Solder wire of 1.0 mm is pushed through this part on its way from a flexible guide tube to a nozzle beside a soldering iron. It is held in a bracket with a 6.1 mm hole, 28.5 long, by one M3 set screw, and must slide and turn there when the needle is aimed. The nozzle's shoulder belongs 40 mm in front of the bracket's front face. The nozzle has an M4 thread that ends 6 mm from its shoulder, then a plain 3.1 mm stub that ends 8.5 mm from the shoulder in a funnel 2.7 wide. The guide tube is PTFE, 4 mm outside and 2 inside, and comes from behind. The wire's cut end must not catch anywhere. 300 a year.

A round bar can slide and turn under a set screw, so the holder is turned from free-cutting brass, 6 mm across for the 6.1 hole. It is 74 long: 40 in front of the bracket, 28.5 inside it and 5.5 behind, where the guide tube enters.

Along the wire's path, each mouth is wider than the bore before it. The guide tube is 2 mm inside, the holder's bore is 2.4, and the nozzle's funnel is 2.7, so a cut end meets no ledge.

The front has an M4 thread 6.7 deep, and its drilled hole goes on to 8.8, which leaves 0.3 mm beyond the nozzle's stub. The rear has an M4 thread 8 deep; the soft PTFE tube screws straight into it and needs no fitting. A 0.4 mm chamfer at the rear leads the holder into the bracket.

CAD program (FreeCAD, mm):

```python
"""Needle holder, stood on its front end: z = 0 meets the nozzle's shoulder, 40 in front of the bracket's front face, and z runs to the rear."""

import FreeCAD as App
import Part
from FreeCAD import Vector

LEAD_IN = 0.4
HOLDER_D = 6
HOLDER_BORE = 2.4
HOLDER_L = 74
GUIDE_TUBE_D = 4
GUIDE_SOCKET = 8
GUIDE_SOCKET_SPARE = 1.5
NOZZLE_THREAD = 6
PITCH = {3: 0.5, 4: 0.7, 5: 0.8, 6: 1, 8: 1.25}
UP = Vector(0, 0, 1)
DOWN = Vector(0, 0, -1)


def drilled(body, point, way, d, depth):
    return body.cut(Part.makeCylinder(d / 2, depth, point, way))


def tapped(body, point, way, size, depth, spare=3):
    """Blind thread, with the tapping drill some spare pitches deeper."""
    body = drilled(body, point, way, size, depth)
    return drilled(body, point, way, round(size - PITCH[size], 1), depth + spare * PITCH[size])


holder = Part.makeCylinder(HOLDER_D / 2, HOLDER_L - LEAD_IN)
holder = holder.fuse(Part.makeCone(HOLDER_D / 2, HOLDER_D / 2 - LEAD_IN, LEAD_IN, Vector(0, 0, HOLDER_L - LEAD_IN)))
holder = drilled(holder, Vector(0, 0, 0), UP, HOLDER_BORE, HOLDER_L)
holder = tapped(holder, Vector(0, 0, 0), UP, 4, NOZZLE_THREAD + 0.7)
holder = tapped(holder, Vector(0, 0, HOLDER_L), DOWN, GUIDE_TUBE_D, GUIDE_SOCKET, GUIDE_SOCKET_SPARE)  # the PTFE guide tube screws into this thread

result = holder.removeSplitter()
Part.show(result)
```
